On the right of a quadcopter's camera stands a guard that takes 400 N, straight back, on its front edge in a crash and ties three plates together. With y to the tail from the frame's centre and z up from the ground (mm), it stands on plates at z 7 and z 14.5, with M3 screws from below at y -71.5 and y -28, and carries a plate at z 42.5 with screws at y -78.5, -63.5 and -28; all lie 14.5 from the centre line and reach up to 4 into it. The camera's soft pad touches its inner face, 12 from the centre line, and needs a through seat, 14.5 wide, from 5.7 above the pivot at (-70.5, 27) to 10.4 below it, along a line whose foot leans 22.5° forward; a 1.5 thick side cover is screwed on outside with an M2 at (-34.5, 18.5), the lens is wide-angle, and 1,500 are needed a year.

Crash load and threads in a thin edge both call for metal, so the cheek is milled from 6061-T6 and anodised black. The inner face at 12 mm and the screw line at 14.5 mm make it 5 mm thick, with the screws in mid-thickness. That leaves 1 mm of wall on each side of an M3 thread. The threads are 5.2 mm deep for screws that reach up to 4 mm.

The foot steps from the lower plate up to the higher one, and the nose runs forward to y -90 to take the blow. Three windows lighten the plate and leave ribs between the nose, the pad's seat and the screws. Peak stress at 400 N is an estimated 110 MPa, to be tested, against a yield near 275 MPa.

Beside the lens the inner face is cut back 1.6 mm at 45° to free the view. The outer face is recessed 1.3 mm, so the side cover stands only 0.2 mm proud.

The part in FreeCAD (millimetres):

```python
"""Right cheek: X is the frame's y, and Y its z; the inner face is on z = 0, and the outer face 5 below it."""

import math
import FreeCAD as App
import Part
from FreeCAD import Vector

ARM_T = 5
MID_T = 2.5
TOP_T = 2
SKID_H = 7
STANDOFF_L = 28  # from the higher foot plate to the plate on top
Z_ARM = SKID_H
Z_MID = Z_ARM + ARM_T
Z_DECK = Z_MID + MID_T
Z_TOP = Z_DECK + STANDOFF_L
Z_ROOF = Z_TOP + TOP_T
M3 = 3
M3_CORE = 2.5
M2 = 2
TAP_DEPTH, CORE_DEPTH = 5.2, 6.2  # blind M3 threads
CAGE_X = 14.5  # the screws' distance from the centre line
INNER_SCREW = (CAGE_X, 28)
NOSE_SCREW = (CAGE_X, -71.5)
ACTION_SCREWS = [(CAGE_X, -78.5), (CAGE_X, -63.5)]
CHEEK_T = 5
CHEEK_TIP, CHEEK_BACK = -90.2, -25.3
CHEEK_OUTLINE = [(-75.3, Z_ARM, 0.5), (-57, Z_ARM, 1), (-47, Z_DECK, 4), (CHEEK_BACK, Z_DECK, 0.5), (CHEEK_BACK, Z_TOP, 0.5), (-82.5, Z_TOP, 2),
                 (CHEEK_TIP, 32, 2), (CHEEK_TIP, 20.5, 2), (-82.3, 12.8, 1.5), (-79.3, 11.8, 3.5)]
CHEEK_WINDOWS = {
    "rear window": [(-68, 9.8, 1.8), (-58, 9.8, 3), (-48.3, 17.2, 3), (-41, 17.2, 3), (-28.5, 28, 3), (-28.5, 32, 3), (-32.5, 39.8, 3), (-59.8, 39.8, 2),
                    (-62.8, 32, 3), (-62.8, 18, 3), (-68, 13.8, 1.8)],
    "front window": [(-87.2, 21.5, 1.8), (-82.5, 16, 1.8), (-82, 25.5, 3), (-76.5, 32.5, 1.8), (-83, 36, 1.8), (-87.2, 31, 1.8)],
    "top window": [(-75.3, 35.2, 1.8), (-66.7, 35.2, 1.8), (-66.7, 40, 1.8), (-75.3, 40, 1.8)],
}
RECESS_FROM, RECESS_TO, RECESS_DEPTH = -60.5, -30.6, 1.3  # the outer face steps in behind the foot
TIP_FROM, TIP_DEPTH = -86.3, 1.6  # the inner face steps out beside the lens, at 45 degrees
CHEEK_EDGE = 0.3
PANEL_SCREW = (-34.5, 18.5)
TILT_Y, TILT_Z = -70.5, 27
TILT_RANGE = 45
LUG_ANGLE = -90  # from the tail: straight down from the pivot
PAD_ANGLE = LUG_ANGLE - TILT_RANGE / 2
SEAT_HALF = [(-5.7, 3.4, 3.5), (6, 7.8, 3.5), (10.4, 3.4, 3.5)]  # the pad's seat in the cheek, from the pivot down the line that leans forward


def strokes(corners):
    """Each corner as the points of its rounding (start, middle, end), or as one point if it is sharp."""
    points = [Vector(x, y, 0) for x, y, _ in corners]
    rounded = []
    for before, at, after, (_, _, radius) in zip(points[-1:] + points, points, points[1:] + points[:1], corners):
        back, on = (before - at).normalize(), (after - at).normalize()
        half = back.getAngle(on) / 2
        run, rise = radius / math.tan(half), radius / math.sin(half) - radius
        rounded.append((at + back * run, at + (back + on).normalize() * rise, at + on * run) if radius else (at,))
    return rounded


def outline(corners):
    """A face from corners (x, y, radius): straight sides, and tangent arcs between them."""
    bends = strokes(corners)
    edges = []
    for bend, following in zip(bends, bends[1:] + bends[:1]):
        if len(bend) == 3:
            edges.append(Part.Arc(*bend).toShape())
        edges.append(Part.LineSegment(bend[-1], following[0]).toShape())
    return Part.Face(Part.Wire(edges))


def whole_along(half):
    """The +y half of an outline that runs toward +x, after its mirror image across y."""
    return [(x, -y, r) for x, y, r in half if y] + half[::-1]


def moved(corners, dx=0, dy=0):
    return [(x + dx, y + dy, r) for x, y, r in corners]


def turned(corners, angle):
    c, s = math.cos(math.radians(angle)), math.sin(math.radians(angle))
    return [(x * c - y * s, x * s + y * c, *rest) for x, y, *rest in corners]


CHEEK_SEAT = moved(turned(whole_along(SEAT_HALF), PAD_ANGLE), TILT_Y, TILT_Z)
CHEEK_TOP_TAPS = [(y, Z_TOP) for _, y in ACTION_SCREWS] + [(-INNER_SCREW[1], Z_TOP)]
CHEEK_FOOT_TAPS = [(NOSE_SCREW[1], Z_ARM), (-INNER_SCREW[1], Z_DECK)]


def blind_thread():
    """The room of a blind M3 hole, from z = 0 down."""
    point = M3_CORE / 2 / math.tan(math.radians(59))
    thread = Part.makeCylinder(M3 / 2, TAP_DEPTH, Vector(0, 0, -TAP_DEPTH))
    core = Part.makeCylinder(M3_CORE / 2, CORE_DEPTH, Vector(0, 0, -CORE_DEPTH))
    tip = Part.makeCone(0, M3_CORE / 2, point, Vector(0, 0, -CORE_DEPTH - point))
    return thread.multiFuse([core, tip]).removeSplitter()


def make_left_cheek():
    """Lying on its inner face: X is the frame's y, and Y its z."""
    cheek = outline(CHEEK_OUTLINE).extrude(Vector(0, 0, CHEEK_T))
    cheek = cheek.makeChamfer(CHEEK_EDGE, [e for e in cheek.Edges if e.CenterOfMass.z > CHEEK_T - 0.01])
    for window in (CHEEK_SEAT, *CHEEK_WINDOWS.values()):
        cheek = cheek.cut(outline(window).extrude(Vector(0, 0, CHEEK_T)))
    cheek = cheek.cut(Part.makeBox(RECESS_TO - RECESS_FROM, Z_ROOF, RECESS_DEPTH, Vector(RECESS_FROM, 0, CHEEK_T - RECESS_DEPTH)))
    tip = Part.makePolygon([Vector(TIP_FROM, 0, 0), Vector(TIP_FROM - TIP_DEPTH, 0, TIP_DEPTH), Vector(CHEEK_TIP - 1, 0, TIP_DEPTH),
                            Vector(CHEEK_TIP - 1, 0, 0), Vector(TIP_FROM, 0, 0)])
    cheek = cheek.cut(Part.Face(tip).extrude(Vector(0, Z_ROOF, 0)))
    cheek = cheek.cut(Part.makeCylinder(M2 / 2, CHEEK_T, Vector(*PANEL_SCREW, 0)))
    room = blind_thread()
    for taps, way in ((CHEEK_TOP_TAPS, 1), (CHEEK_FOOT_TAPS, -1)):
        turn = App.Rotation(Vector(0, 0, 1), Vector(0, way, 0))
        for y, z in taps:
            cheek = cheek.cut(room.transformed(App.Placement(Vector(y, z, CHEEK_T / 2), turn).toMatrix()))
    return cheek.removeSplitter()


result = make_left_cheek().mirror(Vector(0, 0, 0), Vector(0, 0, 1))
Part.show(result)
```
